If the motor control fails, a slide's carriage with 15 kg on it can reach the end of its travel at 0.5 m/s, with its 100 W servo still pushing through a screw of 10 mm lead, and this part must soften the blow; there is one at each end, so 3,000 a year. It sits round a turning 12 mm screw in a round seat, 23 mm across and 2 mm deep, and is met by a flat face that is solid outside a 17 mm circle; measured from the seat's floor, screw heads round it form a hard stop at 5 mm, their inner edges 11.75 mm from the axis, and the free end may stand at most 10 mm high. It must stay in its seat unaided, in an indoor, greasy place.

The load alone carries 0.5 x 15 x 0.5² = 1.9 J. The screw, coupling and rotor, about 1.2 x 10⁻⁵ kg m² at 50 turns a second, add 0.6 J. The servo's peak torque, about 0.95 N m, pushes the carriage with some 540 N, which adds 2.4 J over the 4.5 mm that the ring can give. That makes 4.9 J. A ring around the screw is the natural shape, and I mould it in TPU, which stands grease and large squeezes.

The ring is 9.5 mm long, so 4.5 mm can be pressed in before the screw heads meet metal. Stopping 4.9 J in that distance takes 1,100 N on average. Over the ring's narrower free end, about 140 mm², that is 8 MPa. A soft TPU would let the carriage through to the screw heads, so the grade must be a firm one, about 90 Shore A. The squeeze is up to 60 per cent of the free part, so a drop test with the full 4.9 J has to confirm it, and also that the bulging ring stays off the screw.

At rest, the 17.6 mm bore clears the screw by 2.8 mm all round. The outside tapers by 0.3 mm toward the free end.

To hold it without glue, the foot carries a raised band 23.5 mm across, which is squeezed by 0.25 mm all round in the seat. A chamfer below the band starts it in, and the mould parts at the chamfer above it.

The part in OpenSCAD (millimetres):

```openscad
/* Bumper. */

$fn = 96;

EDGE = 0.3;
LEAD_IN = 0.5;
BUMPER_D = 23;
BUMPER_BORE = 17.6;
BUMPER_L = 9.5;
BUMPER_SEAT = 2;
BUMPER_GRIP = 0.5;  // it has room to give 4.5; a ring on its foot gives the grip

ring = (BUMPER_D + BUMPER_GRIP) / 2;

// lean of the outer wall and of the bore
outer_lean = atan(EDGE / (BUMPER_L - BUMPER_SEAT));
bore_lean = atan(EDGE / 2 / BUMPER_L);

function arc(x, y, r, from, to, steps = 16) =
    [for (i = [0 : steps])
        let (a = from + (to - from) * i / steps)
        [x + r * cos(a), y + r * sin(a)]];

module section() {
    polygon(concat(
        [[BUMPER_BORE / 2, 0], [ring - EDGE, 0], [ring, EDGE],
         [ring, BUMPER_SEAT - LEAD_IN], [BUMPER_D / 2, BUMPER_SEAT]],
        // rounded top edges
        arc(BUMPER_D / 2 - EDGE - LEAD_IN * tan((90 - outer_lean) / 2),
            BUMPER_L - LEAD_IN, LEAD_IN, outer_lean, 90),
        arc(BUMPER_BORE / 2 + EDGE / 2 + LEAD_IN * tan((90 - bore_lean) / 2),
            BUMPER_L - LEAD_IN, LEAD_IN, 90, 180 - bore_lean)
    ));
}

rotate_extrude() section();
```
